This is the body of a robot arm's base and shoulder joints, 6,000 a year. It holds a geared motor and passes wires to the next link through a port square to it. From the crossing of both axes, z towards the cap, it takes an 80 mm gear seated at z −25.5 (twelve M3 screws, 74 mm circle), an 87 mm running seal inside the mouth at −56, a 26 × 4 mm shaft seal at −24.5, a 32 × 7 mm bearing at −20, a 60 mm stator from −9, and a rear plate at 11 under three M3 standoffs, 37 mm out at 55°, 180° and 305° from the port; a 94.4 mm cap ends at z 32 on the barrel's axis, rising 20° towards the port, and 0.8 mm below it the housing's rim bears a foam gasket. The port's face, 62.6 mm out, takes an 82 × 9.6 mm spigot with a 3 mm dowel towards the mouth and ten radial M4 countersunk screws 4.35 mm behind the face, which a flat rubber ring, 8.6 mm wide, covers on a 90 mm neck; the joint must bear 99 N m.

Every seat is round and lies on one of two axes, so three slides can form the inside: one from the mouth, one from the cap end and one from the port. At 6,000 a year that pays for a die, and A380 fills thin walls well. The seats are then bored, so the casting carries 0.5 mm of stock on them.

The barrel's wall is 3 mm at z 32, 2.6 mm where the rim is highest, and thickens inwards with 1.5° of draft. A 5 mm bulkhead separates gear from motor. It also gives the twelve M3 screws their thread; at 99 N m each must hold 99 / (12 × 0.037) = 223 N by friction.

The stator sits in a sleeve with a 3 mm wall. Four thin ribs tie it to the barrel, all away from the port's side, where the wires come down. A notch in the sleeve's end lets the motor's leads out. The port's neck has a 4 mm wall, which takes the countersinks, and a keyway for the dowel.

CAD program (build123d, mm):

```python
"""Large housing."""

from functools import cache
from math import cos, radians, sin, sqrt, tan
from build123d import *

UPPER_OFFSET = 120
BEARING_FIT = 0.01
PILOT_PLAY = 0.04
LEAD_IN = 0.4
CLEAR = {2: 2.4, 2.5: 2.9, 3: 3.4, 4: 4.5, 6: 6.6}
SUNK_HEAD = {3: 5.6, 4: 7.5}  # DIN 965, six-lobe drive
DOWEL = 3
KEYWAY = 1.9
KEYWAY_CORNER = 1.1
SEAM_GAP = 0.4
BRIGHT_RIM = 1
RING_SEAT = 1
GASKET_GAP = 0.8
POST_ANGLES = (55, 180, 305)
WALL, DRAFT, STOCK, RIB = 3, 1.5, 0.5, 2  # castings
FLANGE_WEB = 1.5
COIL_END = 3
TUBE_BEARING, TUBE_BEARING_FLANGE = (10, 15, 4), (16.5, 0.8)  # F6700
TUBE_FLOAT = 0.8  # each way: gear, housing, standoffs and board put the tube's end up to 0.6 off its level
PLATE_THICK = 6.2
PLATE_EAR = 3
STAR_THICK = 1.5
CLUTCH_WASHER = 0.5
LINING = 0.35
SPRING_HIGH = 1.5
NUT_HIGH = 2
NUT_BRIM = 1
RING_DISC = 1.6
READ_GAP = 1.3
BOARD = 1.6
LOWER_STANDOFF = 13
UPPER_STANDOFF = 8
TOP_STANDOFF = 5
COVER = 1.5
POST_THREAD = 6
LEAN = tan(radians(DRAFT))


class Module:
    """One size of joint. Its origin is where barrel and port axes cross; z points to the cap and x to the port."""

    def __init__(s, **sizes):
        vars(s).update(sizes)
        s.neck, s.bore, s.mouth = s.r - RING_SEAT, s.r - 5, s.r - 2.5
        s.room, s.sleeve, s.disc = s.post + 3.5, s.motor + WALL, s.post + 3.2
        s.spigot, s.socket = s.ring + 1, s.ring + 2
        s.inset = s.ring - SUNK_HEAD[s.seam_screw] / 2 - 0.5  # as far from the port's face as the flat ring covers and the countersink has room
        s.riser, s.keyway = s.post + 1, s.inset + 2
        s.flat = s.post - 2.5  # leaves 6.5 or more between board and wall, for the power plug beside the motor's leads
        # levels along the barrel, from the output to the cap
        s.seam = -s.nose - SEAM_GAP - BRIGHT_RIM
        s.web = s.seam - FLANGE_WEB
        s.gear_z = -s.nose + s.flange
        s.race_z = s.gear_z + s.spline_width
        s.floor = s.gear_z + s.gear_length
        s.deck = s.floor + 5
        s.seal_z = s.floor + 1
        s.front_z = s.seal_z + s.seal_width + 0.5
        s.hub_z = s.front_z + s.bearing[2]
        s.stack_z = s.hub_z + 1 + COIL_END
        s.seat = s.stack_z + s.stack + COIL_END + 1
        s.rear_z = s.seat - 0.5
        s.brake_z = s.seat + PLATE_THICK + 0.5
        s.star_z = s.brake_z + CLUTCH_WASHER + LINING
        s.spring_z = s.star_z + STAR_THICK + LINING + CLUTCH_WASHER
        s.nut_z = s.spring_z + SPRING_HIGH + NUT_BRIM - NUT_HIGH
        s.board_z = s.seat + PLATE_EAR + LOWER_STANDOFF
        s.board_top = s.board_z + BOARD
        s.motor_ring_z = s.board_z - READ_GAP - RING_DISC
        s.output_ring_z = s.board_top + READ_GAP
        s.cover_z = s.board_top + UPPER_STANDOFF
        s.steady_z = s.cover_z - TUBE_BEARING_FLANGE[1]
        s.guard_z = s.steady_z + TUBE_BEARING[2] + TUBE_FLOAT
        s.cover_top = s.cover_z + COVER
        s.boss_z = s.cover_top + TOP_STANDOFF


LARGE = Module(
    name="Large", r=46, nose=56, ring=8.6, rim=32, slope=20, top=55, crown=3, corner=6, lip=4, cap_wall=2.2, tie=1.6, post=37, facet=False,
    seam_screw=4, seam_count=10, screw=3, cap_screws=(8, 8, 8),
    flange=4, gear=40, gear_length=26.5, spline=30, spline_width=7, teeth=21.6, race=32, bolts=(12, 16), gear_screw=25, flange_screw=20,
    motor=30, stator_bore=18, drum=11.5, stack=16, bearing=(20, 32, 7), seal=26, seal_width=4, ribs=(90, 150, 210, 270), plug_at=28.5, spring=(0.4, 2.4, 85),
    rated=39, peak=54, speed=180)
LARGE_PORT = UPPER_OFFSET + LARGE.seam - LARGE.ring


def polar(radius, angle, z=0):
    return radius * cos(radians(angle)), radius * sin(radians(angle)), z


def circle_of(radius, count, z=0, start=None):
    """A bolt circle that straddles the X axis, unless it has a start angle."""
    return [polar(radius, (180 / count if start is None else start) + k * 360 / count, z) for k in range(count)]


def broken(points):
    """The corners of a half section; a third number chamfers that corner."""
    corners = []
    for k, point in enumerate(points):
        here = Vector(point[:2])
        beside = [Vector(points[(k + step) % len(points)][:2]) for step in (-1, 1)]
        corners += [here + (other - here).normalized() * point[2] for other in beside] if len(point) > 2 else [here]
    return [(corner.X, corner.Y) for corner in corners]


def half_section(points):
    """A sketch of (radius, z) corners, to be revolved about Z."""
    with BuildSketch(Plane.XZ) as sketch:
        Polygon(*broken(points), align=None)
    return sketch.sketch


def ring_section(inner, outer, low, high):
    return half_section([(inner, low), (outer, low), (outer, high), (inner, high)])


def seam_screws(s):
    """The radial screws of a seam, whose origin is the middle of the port's face, with z out of the port."""
    step = 360 / s.seam_count
    return [Rot(0, 0, (k + 0.5) * step) * Pos(s.neck, 0, -s.inset) * Rot(0, 90, 0) for k in range(s.seam_count)]


def port_seam(s, port):
    return Pos(port + s.ring, 0, 0) * Rot(0, 90, 0)


def rim_plane(s, up=0):
    return Plane((0, 0, s.rim + up), x_dir=(0, 1, 0), z_dir=(-sin(radians(s.slope)), 0, cos(radians(s.slope))))


def posts(s, z=0):
    return [polar(s.post, angle, z) for angle in POST_ANGLES]


def gear_bolts(s, z=0):
    return circle_of(s.gear - 3, s.bolts[0], z)


ON_BASE = (Align.CENTER, Align.CENTER, Align.MIN)


def port_neck(s, stock=0):
    with BuildPart() as neck:
        revolve(ring_section(0, s.neck + stock, -s.ring, stock), Axis.Z)
    return neck.part


@cache
def port_machining(s):
    """What is cut out of a port: the H7 bore for the spigot, the keyway for its dowel and the countersunk radial holes."""
    cone = SUNK_HEAD[s.seam_screw] / 2
    hole = CLEAR[s.seam_screw] / 2
    with BuildPart() as cut:
        revolve(half_section([(0, -s.socket), (s.bore, -s.socket), (s.bore, -LEAD_IN), (s.bore + LEAD_IN, 0), (0, 0)]), Axis.Z)
        with Locations(*seam_screws(s)):
            Cylinder(hole, 10)
            with Locations((0, 0, hole - cone)):
                Cone(hole, cone + 0.05, cone + 0.05 - hole, align=ON_BASE)
        with BuildSketch():
            with Locations((s.bore, 0)):
                RectangleRounded(2 * KEYWAY, DOWEL + PILOT_PLAY, KEYWAY_CORNER)
        extrude(amount=-s.keyway)
    return cut.part


@cache
def housing_skin(s, port):
    """Barrel and port of one diameter, with a blend that widens from the crotch to the flanks."""
    r, flank, length = s.r, 0.55 * s.r, s.nose + s.top
    back, front = (Plane((0, 0, -s.nose), (0, way, 0), (0, 0, 1)) for way in (1, -1))

    def half_round(plane, height, trim=None):
        half = Solid.make_cylinder(r, height, plane, 180)
        return (half.split(trim) if trim else half).faces().filter_by(GeomType.CYLINDER)[0]

    skin = [half_round(back, length), *(Face(Wire.make_circle(r, end)) for end in (back, back.offset(length), Plane.YZ.offset(port)))]
    for way, crotch in ((-1, 4), (1, 1.2)):
        rise = (r + crotch - flank) / r
        skin.append(half_round(front, length, Plane((0, 0, way * flank), z_dir=(-rise, 0, way))))
        skin.append(half_round(Plane((0, 0, 0), (0, way, 0), (1, 0, 0)), port, Plane((flank, 0, 0), z_dir=(1, 0, -way * rise))))
        for side in (-r, r):
            arcs = [[(c + w, y, way * c), (c, y, way * c), (c, y, way * (c + w))] for c, y, w in ((0, side, flank), (r, side, crotch), (r, 0, crotch))]
            skin.append(Face.make_bezier_surface(arcs, [[1] * 3, [sqrt(0.5)] * 3, [1] * 3]))
    for side in (-r, r):
        arcs = [Edge.make_bezier((flank, side, 0), (0, side, 0), (0, side, z)) for z in (-flank, flank)]
        skin.append(Face(Wire([*arcs, Edge.make_line((0, side, -flank), (0, side, flank))])))
    return Solid(Shell(skin)).fix().split(rim_plane(s, -GASKET_GAP), Keep.BOTTOM)


@cache
def motor_core(s):
    """The cast room under the cap: motor sleeve, bearing hub, posts, ribs and the slot for the motor's leads."""
    top, end, hub_top = s.top + 20, s.seat + STOCK, s.hub_z - 0.5
    wall = lambda z: s.r - WALL + (z - s.rim) * LEAN
    inner, hub, pin = s.motor - STOCK, s.bearing[1] / 2 + 2.2, s.bearing[1] / 2 - STOCK
    with BuildPart() as core:
        revolve(half_section([
            (0, top), (wall(top), top), (wall(s.deck), s.deck, 0.8), (s.sleeve + (end - s.deck) * LEAN, s.deck, 0.8), (s.sleeve, end), (inner, end),
            (inner - (end - s.stack_z) * LEAN, s.stack_z + STOCK), (s.motor - 1.5, s.stack_z + STOCK), (s.motor - 2, s.deck, 0.6),
            (hub + 0.3, s.deck, 0.6), (hub, hub_top), (pin, hub_top), (pin - 0.3, s.front_z + STOCK),
            (s.seal / 2 - STOCK, s.front_z + STOCK), (s.seal / 2 - STOCK - 0.2, s.seal_z + STOCK),
            (s.seal / 2 - 1.4, s.seal_z + STOCK), (s.seal / 2 - 1.5, s.floor - STOCK), (0, s.floor - STOCK)]), Axis.Z)
        for angles, width, high in ((POST_ANGLES, s.screw + 3, end), (s.ribs, RIB, s.seat - 2)):
            root = width / 2 + (high - s.deck) * LEAN
            for angle in angles:
                with BuildSketch(Plane.YZ.rotated((0, 0, angle)).offset(s.motor + 1)):
                    Polygon((-root, s.deck), (root, s.deck), (width / 2, high), (-width / 2, high), align=None)
                extrude(amount=s.r - s.motor, mode=Mode.SUBTRACT)
        with BuildSketch(Plane.YZ.offset(s.motor - 3)):
            Polygon((-3.5, s.seat - 4.5), (3.5, s.seat - 4.5), (4, end + 1), (-4, end + 1), align=None)
        extrude(amount=WALL + 4)
    return core.part


def port_core(s, port):
    """The cast passage from the port's face to the motor core."""
    length = port + s.ring
    with BuildPart() as cone:
        revolve(half_section([(0, 1 - length), (s.bore - STOCK - length * LEAN, 1 - length), (s.bore - STOCK + 20 * LEAN, 21), (0, 21)]), Axis.Z)
    with BuildPart() as core:
        add(port_seam(s, port) * cone.part)
        wall = lambda z: s.r - WALL + (z - s.rim) * LEAN
        revolve(half_section([(0, -s.nose), (wall(-s.nose), -s.nose), (wall(s.top), s.top), (0, s.top)]), Axis.Z, mode=Mode.SUBTRACT)
        revolve(half_section([(0, -s.nose), (s.gear + WALL + 1, -s.nose), (s.gear + WALL + 1, s.deck + 1), (0, s.deck + 5)]), Axis.Z, mode=Mode.SUBTRACT)
    return core.part


def gear_room(s):
    """The bores of the output end as (radius, floor)."""
    return [(s.mouth, s.race_z)] * (s.mouth > s.gear) + [(s.gear, s.floor)]


def motor_room(s):
    """The bores of the cap end as (radius, floor, mouth); the last goes through, and centres the machining of the gear's seat."""
    return [(s.motor, s.stack_z, s.seat), (s.bearing[1] / 2 + BEARING_FIT, s.front_z, s.hub_z - 0.5), (s.seal / 2, s.seal_z, s.front_z),
            (s.seal / 2 - 1, s.floor - 1, s.seal_z)]


s = LARGE
port = LARGE_PORT

with BuildPart() as housing:
    add(housing_skin(s, port))
    add(port_seam(s, port) * port_neck(s))
    add(motor_core(s), mode=Mode.SUBTRACT)
    add(port_core(s, port), mode=Mode.SUBTRACT)
    add(port_seam(s, port) * port_machining(s), mode=Mode.SUBTRACT)
    # H7 seats for gear, stator and seal and a G7 seat for the bonded bearing, all but the seal's with a lead-in
    mouth = -s.nose
    for r, floor in gear_room(s):
        revolve(half_section([(0, mouth), (r + LEAD_IN, mouth), (r, mouth + LEAD_IN), (r, floor), (0, floor)]), Axis.Z, mode=Mode.SUBTRACT)
        mouth = floor
    revolve(ring_section(0, s.room, s.seat, s.top), Axis.Z, mode=Mode.SUBTRACT)
    for r, floor, mouth in motor_room(s)[:2]:
        revolve(half_section([(0, floor), (r, floor), (r, mouth - LEAD_IN), (r + LEAD_IN, mouth), (0, mouth)]), Axis.Z, mode=Mode.SUBTRACT)
    for bore in motor_room(s)[2:]:
        revolve(ring_section(0, *bore), Axis.Z, mode=Mode.SUBTRACT)
    with Locations(*gear_bolts(s, s.floor)):
        Cylinder(s.screw / 2, s.deck - s.floor + 1.5, align=ON_BASE, mode=Mode.SUBTRACT)
    with Locations(*posts(s, s.seat - POST_THREAD)):
        Cylinder(s.screw / 2, POST_THREAD, align=ON_BASE, mode=Mode.SUBTRACT)

result = housing.part
```
